The last gear before a winch's position sensor has two jobs: to turn the sensor's shaft, and to give way when someone forces the drum past the sensor's end stop. The shaft is smooth brass, 2 mm, and takes 2 mN m to turn. It rises from a fixed neck, 4 mm across, whose top is z = 0. The driving pinion is acetal, module 0.3, 10 teeth, 20°, shift +0.35, at 6.3 mm centres, from z -0.5 to 1.8; reduce 3.2 to 1 with 0.03 mm of backlash, taken off this gear. Under the pinion a fixed boss, 2.8 mm across, ends at z -0.55. Other gears begin at z 1.8 above. No tooth may yield before the gear slips, and the slip should be even from piece to piece. 15,000 a year.

The simplest clutch is the gear's own grip on the smooth shaft. A 1.97 mm bore on 2 mm gives 0.03 mm of interference, and a web only 1.2 mm thick keeps the grip short. I estimate a slip torque of about 30 mN m, fifteen times what the sensor needs. That loads a tooth with 30/4.8 = 6 N. Both figures need a test, since acetal relaxes with time.

3.2:1 gives 32 teeth, with a shift of -0.35 to match the pinion. The toothed rim is 1.8 mm high, more than the web. A cup of 4.6 mm in the lower face lets the rim reach down round the sensor's neck while the web stays clear above it.

The gear is moulded in acetal, with teeth, cup and bore drawn from one side. The bore is reamed afterwards, because a few hundredths decide how hard it grips. A countersink leads it onto the shaft.

The part in CadQuery (millimetres):

```python
"""Sensor gear. Its thin web grips the sensor's smooth shaft with about 30 mN m, and slips before a tooth yields if the drum is forced past the track's end.
Drawn upside down: z = 0 here is the gear's upper face, which stands 1.5 mm above the top of the sensor's neck, and the cup opens toward +z."""

import cadquery as cq
from math import acos, cos, degrees, radians, sin, tan


class Gear:
    def __init__(self, module, teeth, shift, backlash, angle=20):
        self.module, self.teeth, self.shift = module, teeth, shift
        self.backlash, self.angle = backlash, angle


FEEDBACK_PLAY = 0.03  # the whole backlash of a mesh, taken off the wheel
SENSOR_WHEEL = Gear(0.3, 32, -0.35, FEEDBACK_PLAY)


def tip_d(gear):
    return gear.module * (gear.teeth + 2 + 2 * gear.shift)


def root_d(gear):
    return gear.module * (gear.teeth - 2.5 + 2 * gear.shift)


GEAR_EDGE = 0.15
PRESS = 0.03
SENSOR_GEAR_H, SENSOR_GEAR_WEB, SENSOR_GEAR_CUP = 1.8, 1.2, 4.6
SENSOR_SHAFT_D = 2


def teeth(gear, z=0, grow=0):
    """Involute outline at height z, with a tooth on +x; grow widens it all round for a socket."""
    pitch_r, angle = gear.module * gear.teeth / 2, radians(gear.angle)
    base_r, root_r, tip_r = pitch_r * cos(angle), root_d(gear) / 2 + grow, tip_d(gear) / 2 + grow
    thickness = gear.module * (radians(90) + 2 * gear.shift * tan(angle)) - gear.backlash + 2 * grow

    def half_angle(r):
        roll = acos(min(base_r / r, 1))
        return degrees(thickness / (2 * pitch_r) + tan(angle) - angle - tan(roll) + roll)

    def point(r, turn):
        return r * cos(radians(turn)), r * sin(radians(turn))

    flank = [root_r + (tip_r - root_r) * k / 5 for k in range(6)]
    step = 360 / gear.teeth
    outline = cq.Workplane("XY", origin=(0, 0, z)).moveTo(*point(root_r, -half_angle(root_r)))
    for k in range(gear.teeth):
        turn = k * step
        rising = [point(r, turn - half_angle(r)) for r in flank]
        falling = [point(r, turn + half_angle(r)) for r in reversed(flank)]
        outline = (
            outline.spline(rising[1:], includeCurrent=True)
            .threePointArc(point(tip_r, turn), falling[0])
            .spline(falling[1:], includeCurrent=True)
            .threePointArc(point(root_r, turn + step / 2), point(root_r, turn + step - half_angle(root_r)))
        )
    return outline.close()


bore = SENSOR_SHAFT_D - PRESS
result = (
    teeth(SENSOR_WHEEL)
    .extrude(SENSOR_GEAR_H)
    .faces(">Z")
    .workplane()
    .hole(SENSOR_GEAR_CUP, SENSOR_GEAR_H - SENSOR_GEAR_WEB)
    .copyWorkplane(cq.Workplane("XY", origin=(0, 0, SENSOR_GEAR_WEB)))
    .cskHole(bore, bore + 2 * GEAR_EDGE, 90)
)
```
